A laboratory dispenser has two quarter-turn valves, set by finger. The part wanted is the handle, which must also show the setting: in line with the tube at 0°, across it at 90°. Heights are from the housing's deck, angles anticlockwise from the tube's direction, seen from above.

- Valve stem: PTFE, 8 mm across, narrowing to 7.84 mm at the top, from 1 to 9.5 mm up. One flat, 2.5 mm from the axis, faces 90° when the valve is at 0°.
- The stem sinks by up to 0.9 mm as the valve wears.
- Two pegs on the deck, 2.5 mm high and 7.15 to 8.65 mm from the axis, limit the turn. Their facing ends are at 10° and 125°.
- Turning takes an estimated 0.25 N m.
- Wet gloves; steam at 121 °C for 15 minutes.
- 10,000 a year, two per instrument.

The handle has to turn the stem, stop at both settings and follow the stem down. It is moulded in polypropylene, which bears the steam.

- The arm reaches 23.5 mm from the axis. A finger 18.5 mm out presses with 250/18.5 = 13.5 N.
- The socket is 8.5 mm deep and 0.16 mm tighter than the stem, so at first it holds by its press fit. Its one flat turns the stem and prevents fitting it the wrong way round. PTFE and polypropylene both creep, fastest in the steam, so the grip will slacken and the handle may then lift off. Samples must be steamed repeatedly and pulled before the mould is cut.
- A lug 25° wide runs between the pegs. Their ends are 115° apart, which leaves exactly 90° of turn. The lug meets them over 1.5 mm of height, and over more as the lever sinks.
- The hub is 12.6 mm across at the bottom and passes inside the pegs. The arm starts 2.5 mm higher, so it clears their tops by 1 mm, more than it sinks.
- A pocket 4.6 mm deep under the arm thins the plastic there. It opens downwards, out of sight.

The part in CadQuery (millimetres):

```python
"""Lever, set at 0°: x runs along the tube, and z = 0 is the lever's underside, 1 mm above the deck."""

import cadquery as cq

LEVER_PRESS = 0.16
TOWER_D = 18
PLUG_STEM = 8
PLUG_FLAT = 2.5
LEVER_L = 23.5
LEVER_H = 11.5
LEVER_HUB = 13
LEVER_TIP = 7
LEVER_SOCKET = 8.5
LEVER_LUG_AT = 22.5
LEVER_LUG = 25
PEG_H = 2.5


def teardrop(big, small, reach, x=0, z=0):
    """Two circles on the x axis and the tangents between them."""
    s = (big - small) / 2 / reach
    c = (1 - s * s) ** 0.5
    return (
        cq.Workplane("XY", origin=(x, 0, z))
        .moveTo(big / 2 * s, big / 2 * c)
        .threePointArc((-big / 2, 0), (big / 2 * s, -big / 2 * c))
        .lineTo(reach + small / 2 * s, -small / 2 * c)
        .threePointArc((reach + small / 2, 0), (reach + small / 2 * s, small / 2 * c))
        .close()
    )


profile = (
    cq.Workplane("XZ")
    .polyline([
        (-LEVER_HUB, 0),
        (LEVER_L + 1, 0),
        (LEVER_L + 1, LEVER_H - 3),
        (7, LEVER_H - 0.1),
        (-LEVER_HUB, LEVER_H - 0.1),
    ])
    .close()
    .extrude(LEVER_HUB, both=True)
    .edges(cq.selectors.NearestToPointSelector((7, 0, LEVER_H - 0.1)))
    .fillet(70)
)

body = (
    teardrop(LEVER_HUB, LEVER_TIP, LEVER_L - LEVER_TIP / 2, z=PEG_H)
    .extrude(LEVER_H - PEG_H, taper=4)
    .intersect(profile)
)
# the rim of the top
body = body.edges("not |Y").filter(lambda e: e.BoundingBox().zmin > 7).fillet(0.7)

# hub, and the lug that meets the stop pegs
hub = cq.Workplane("XY").circle((LEVER_HUB - 0.4) / 2).extrude(PEG_H)
lug = (
    cq.Workplane("XZ")
    .polyline([(1, 0), (TOWER_D / 2 - 0.4, 0), (TOWER_D / 2 - 0.4, PEG_H), (1, PEG_H)])
    .close()
    .revolve(LEVER_LUG, (0, 0, 0), (0, 1, 0))
    .rotate((0, 0, 0), (0, 0, 1), LEVER_LUG_AT - LEVER_LUG / 2)
)

# D-shaped socket for the plug's stem
stem_r = (PLUG_STEM - LEVER_PRESS) / 2
flat_x = (stem_r**2 - PLUG_FLAT**2) ** 0.5
socket = (
    cq.Workplane("XY")
    .moveTo(-flat_x, PLUG_FLAT)
    .threePointArc((0, -stem_r), (flat_x, PLUG_FLAT))
    .close()
    .extrude(LEVER_SOCKET, taper=0.55)
)

pocket = teardrop(5, 3.4, 9, x=11.2, z=PEG_H).extrude(4.6, taper=3)

result = body.union(hub).union(lug).cut(socket).cut(pocket)
```
